- Last gear of the drive in a toy robot's foot. It turns the wheel's axle and must never slip on it.
- Axle: steel, 2 mm, which can be knurled where the gear sits.
- Driven by a 10-tooth pinion 9.0 mm away: module 0.5, pressure angle 20°, profile shift +0.3, 3.2 mm wide. The stage slows by 2.6.
- Datum: the gearbox wall that the axle passes through. The pinion lies from 0.7 to 3.9 mm off it.
- The neighbouring gear, which overlaps this one as seen along the axle, begins 3.9 mm off the wall.
- Torque: 28 N mm running, up to 59 N mm with the wheel held.
- About 150 rpm, greased.
- 200,000 a year.

The ratio gives 26 teeth, and a shift of -0.3 matches the pinion at the standard 9.0 mm distance.

The space is narrow, so I divide it by what each face needs. The teeth are 2.5 mm wide and stay 0.5 mm clear of the neighbouring gear. On the other side a 4 mm hub stands out 0.75 mm and ends 0.15 mm from the wall. If the axle drifts, only that small hub rubs, not the toothed face.

The hub also lengthens the grip on the axle to 2.95 mm, without the 0.3 mm lead-in. The bore is 1.97 mm, pressed on the knurl with 0.03 mm. More press would risk splitting the small hub. At 59 N mm the grip carries 59 N over 18.5 mm², about 3.2 MPa, which the knurl takes by biting into the plastic.

Acetal suits the sliding teeth, and injection moulding makes teeth, hub and bore in one shot. The bore has a lead-in for the axle.

The part in FreeCAD (millimetres):

```python
"""Axle gear. z lies along the axle, from the toothed face 3.4 mm off the gearbox wall toward that wall."""

import math
import FreeCAD as App
import Part
from FreeCAD import Vector

KNURL_PRESS = 0.03
MODULE, PRESSURE_ANGLE, SHIFT, BACKLASH = 0.5, 20, 0.3, 0.1
AXLE_TEETH = 26
GEAR_W = 2.3
AXLE_GEAR_X = 4.3
SHAFT_D = 2
GEARBOX_HALF = 9
GEARBOX_WALL = 1.3


def tan(degrees):
    return math.tan(math.radians(degrees))


def polar(radius, degrees):
    return Vector(radius * math.cos(math.radians(degrees)), radius * math.sin(math.radians(degrees)), 0)


def pilot(depth, d, lead=0.3):
    """A cored hole with a lead-in."""
    r = d / 2
    mouth = Part.makeCone(r + lead + 0.05, r, lead + 0.1, Vector(0, 0, -0.1))
    return mouth.fuse(Part.makeCylinder(r, depth - lead, Vector(0, 0, lead)))


def gear_face(teeth, shift, phase=0):
    """Involute teeth about z, with one tooth at the phase angle."""
    pitch = MODULE * teeth / 2
    base = pitch * math.cos(math.radians(PRESSURE_ANGLE))
    root = pitch - MODULE * (1.25 - shift)
    tip = pitch + MODULE * (shift + (0.85 if shift > 0 else 1))
    thick = MODULE * (math.pi / 2 + 2 * shift * tan(PRESSURE_ANGLE)) - BACKLASH / 2

    def involute(r):
        return math.degrees(math.sqrt((r / base) ** 2 - 1) - math.acos(base / r)) if r > base else 0

    def half(r):
        return math.degrees(thick / 2 / pitch) + involute(pitch) - involute(r)

    start, edges = max(base, root), []
    for middle in (phase + 360 * k / teeth for k in range(teeth)):
        low, high = ([polar(r, middle + way * half(r)) for r in (start, (start + tip) / 2, tip)] for way in (-1, 1))
        foot_low, foot_high = (polar(root, middle + way * half(start)) for way in (-1, 1))
        if start > root:
            edges.append(Part.makeLine(foot_low, low[0]))
        edges.append(Part.Arc(*low).toShape())
        edges.append(Part.makeLine(low[2], high[2]))
        edges.append(Part.Arc(*reversed(high)).toShape())
        if start > root:
            edges.append(Part.makeLine(high[0], foot_high))
        edges.append(Part.makeLine(foot_high, polar(root, middle + 360 / teeth - half(start))))
    return Part.Face(Part.Wire(edges))


def spur(teeth, shift, start, end):
    """A pinion has a tooth on x, and a wheel a gap."""
    face = gear_face(teeth, shift, 0 if shift > 0 else 180 / teeth)
    face.translate(Vector(0, 0, start))
    return face.extrude(Vector(0, 0, end - start))


gear = spur(AXLE_TEETH, -SHIFT, 0, GEAR_W + 0.2)
gear = gear.fuse(Part.makeCylinder(4 / 2, GEARBOX_HALF - GEARBOX_WALL - 0.15 - AXLE_GEAR_X)).removeSplitter()
gear = gear.cut(pilot(5, SHAFT_D - KNURL_PRESS)).removeSplitter()

result = gear
Part.show(result)
```
